Please design the intermediate shaft of a right-angle gearbox: it takes torque from a bevel gear and hands it to three planets. Distances are along its axis from the point where the input axis crosses it.

- −39 to −29: ball bearing 12 × 32 × 10, pressed on from the far end.
- 17 to 48: the bevel's hub, bore Ø16, with a keyway 5 wide and 2.3 deep, open at both ends. The shaft enters it from the 48 end.
- 60: centre of the planets, 14 mm wide, 21 teeth, module 0.8, 20°, profile shift +0.35, at a radius of 25.2 mm.
- 68.5: end of the room, a Ø37 bore that starts at 48.

The input gear's end face lies 17 mm below the axis at the crossing.

Torque is 32 N·m at worst, reversing, at up to 3,500 rpm in grease. Quantity: 1,200 a year.

Cutting the sun on the shaft itself saves a joint and keeps the teeth true to the seats. The centre distance fixes 2 × 25.2/0.8 − 21 = 42 teeth, with a shift of −0.35 to match the planets.

The steel is 31CrMoV9: turned, hobbed to final size and nitrided, with no quench to warp a slim shaft 106.5 mm long. The teeth are 15 mm wide, half a millimetre over the planets at each side. Behind them a Ø24 neck lies below the tooth roots at Ø31, so the hob runs out freely; its shoulder stops the hub.

The gear seat is ground 0.03 mm over the Ø16 bore and backed by a 5 × 28 mm key. The tight part starts at 19.5, so the key finds its slot before the press fit grips. Reckoned on the 13 mm left under the keyway, 32 N·m gives 74 MPa. Towards the tail the shaft drops to Ø15.5 and slides through the hub freely.

CAD program (CadQuery, mm):

```python
"""Sun gear. The sun is cut on the intermediate shaft."""

from math import acos, cos, dist, pi, radians, sin, tan
import cadquery as cq

FRAME = 90
HALF = FRAME / 2
RING_W = 30
EDGE = 0.5
LEAD = 1
SEAT_R = 0.4  # inside corners of the gears
PRESS = 0.03
K5 = 0.01
B6201 = (12, 32, 10)
MODULE = 0.8
SUN_Z = 42
SHIFT = 0.35
PRESSURE = 20
THINNING = 0.02
WINDOW_AT = -RING_W / 2
SUN_W = 15
SUN_NECK = 24
TOE = 17
BEVEL_BORE, KEY_W, KEY_L = 16, 5, 28
BEVEL_KEY = (BEVEL_BORE, KEY_W, 3, KEY_L)
TAIL_AT = -29
HUB_END = 48
LAY_D = 15.5
HOUSING_AT = HALF + RING_W
TAIL_END = TAIL_AT - B6201[2]
SUN_AT = HOUSING_AT + WINDOW_AT - SUN_W / 2
KEY_AT, GEAR_SEAT_AT = TOE + KEY_L / 2, TOE + KEY_W / 2  # the key enters the hub before the fit grips
GEAR_SEAT_D = BEVEL_BORE + PRESS
TAIL_D = B6201[0] + K5


def polar(r, angle):
    return r * cos(angle), r * sin(angle)


def contour(*corners):
    """Half section of a turned piece, up the outside and down the inside: (diameter, z[, chamfer])."""
    points = []
    for k, (d, z, *size) in enumerate(corners):
        if not size:
            points.append((d, z))
            continue
        for d2, z2, *_ in (corners[k - 1], corners[(k + 1) % len(corners)]):
            share = size[0] / dist((d / 2, z), (d2 / 2, z2))
            points.append((d + (d2 - d) * share, z + (z2 - z) * share))
    return points


def half_section(points):
    return cq.Workplane("XZ").polyline([(d / 2, z) for d, z in points]).close()


def rim(part, d, z):
    return part.edges("%CIRCLE").filter(
        lambda e: abs(e.radius() - d / 2) < 1e-3 and abs(e.Center().z - z) < 1e-3
    ).val()


def keyway(d, width, depth, length):
    """DIN 6885 A, in a shaft on the z axis; the width is N9."""
    return cq.Workplane("YZ").workplane(offset=d / 2 - depth).slot2D(length, width, 90).extrude(width)


def flanks(teeth, shift, below, above, thinning):
    """Points on the two involute flanks of each spur tooth, anticlockwise."""
    pitch_r = MODULE * teeth / 2
    base = pitch_r * cos(radians(PRESSURE))
    root, tip = pitch_r + MODULE * (shift - below), pitch_r + MODULE * (shift + above)
    thickness = MODULE * (pi / 2 + 2 * shift * tan(radians(PRESSURE))) - thinning

    def involute(r):
        angle = acos(min(1, base / r))
        return tan(angle) - angle

    radii = [root + (tip - root) * k / 5 for k in range(6)]
    side = [(r, thickness / 2 / pitch_r + involute(pitch_r) - involute(r)) for r in radii]
    return [[polar(r, 2 * pi * k / teeth - way * half) for r, half in side[::way]] for k in range(teeth) for way in (1, -1)]


def gear_outline(sides):
    outline = cq.Workplane("XY").moveTo(*sides[-1][-1])
    for flank in sides:
        outline = outline.lineTo(*flank[0]).spline(flank[1:], includeCurrent=True)
    return outline.close()


SUN_D, SUN_END = MODULE * (SUN_Z + 2 - 2 * SHIFT), SUN_AT + SUN_W
SUN = contour(
    (TAIL_D, TAIL_END, EDGE), (TAIL_D, TAIL_AT), (LAY_D, TAIL_AT), (LAY_D, GEAR_SEAT_AT - LEAD), (GEAR_SEAT_D, GEAR_SEAT_AT),
    (GEAR_SEAT_D, HUB_END), (SUN_NECK, HUB_END), (SUN_NECK, SUN_AT), (SUN_D, SUN_AT, EDGE), (SUN_D, SUN_END, EDGE),
    (0, SUN_END), (0, TAIL_END))

sun = half_section(SUN).revolve(360, (0, 0, 0), (0, 1, 0))
sun = sun.newObject(
    [rim(sun, TAIL_D, TAIL_AT), rim(sun, GEAR_SEAT_D, HUB_END), rim(sun, SUN_NECK, SUN_AT)]
).fillet(SEAT_R)
sun = sun.intersect(gear_outline(flanks(SUN_Z, -SHIFT, 1.25, 1.1, THINNING)).extrude(SUN_END, both=True))
sun = sun.cut(keyway(*BEVEL_KEY).translate((0, 0, KEY_AT)))

result = sun
```
